At 50 A a breaker's coil must pull this plunger up and trip the mechanism; at 25 A it must stay down. 1,000,000 a year are wanted.

It slides upright in a plastic bore of 6.14 mm and rests on the bore's floor, the datum for heights. A fixed steel core faces it, with its flat end at 12.2 mm. The core has a conical recess, 5.5 mm wide at the mouth and 3.1 mm at a depth of 3 mm. The stroke is 3 mm and must end against the core, without jamming in the cone.

A plastic striker rod, 1.5 mm in diameter, is pressed into the plunger's top and passes up through the core. Its collar sits 3 mm from its lower end, and a spring pushes the collar down on the plunger with 0.61 N at rest. The coil's estimated pull is 0.55 N at 25 A and 2.2 N at 50 A.

Low-carbon steel is magnetically soft, so the plunger lets go when the current ends. It is headed cold from wire, which wastes no metal, and then zinc-plated. The shape has no undercut, as heading requires.

A flat plunger would start 3 mm from the core, where the pull is weak. Here the top 3 mm is a cone, from 5.4 down to 3 mm in diameter. At rest its tip stands level with the core's mouth, only (5.5 − 3) / 2 = 1.25 mm from the rim.

At the foot of the cone a flat shoulder, 0.3 mm wide, lands on the core's end face. The cone, if centred, then still has 0.05 mm of clearance all round. The bore's play of 0.07 mm is more than that, so one side of the cone can touch the core just before the end. It cannot wedge even so: its flank leans atan(1.2 / 3) = 22° from the axis, and steel on steel, with a friction of about 0.2, sticks only below 11°. The cone slides to the middle and the shoulder lands.

The body is 6 mm in diameter, with 0.07 mm of play all round in the bore, and about 9 mm of straight length keeps it from tilting. The hole for the striker is 1.44 mm wide and 3 mm deep: 0.06 mm tight, and just deep enough for the collar to seat.

The model, in build123d:

```python
"""Plunger."""

from build123d import *

plunger_d = 6
plunger_l = 12.2
striker_d = 1.5
cone_l, cone_r = 3, (2.7, 1.5)  # conical poles keep up the pull over the long stroke
striker_seat = 3


def outline(*points, r=0):
    with BuildSketch() as s:
        Polygon(*points, align=None)
        if r:
            fillet(s.vertices(), r)
    return s.sketch


def turned(*profile):
    with BuildPart() as p:
        revolve(Plane.XZ * outline(*profile))
    return p.part


def plunger_profile():
    r, bore, land, seat = plunger_d / 2, striker_d / 2 - 0.03, plunger_l - cone_l, plunger_l - striker_seat
    return [(0, 0), (r - 0.3, 0), (r, 0.3), (r, land), (cone_r[0], land), (cone_r[1], plunger_l), (bore, plunger_l), (bore, seat), (0, seat)]


result = turned(*plunger_profile())
```
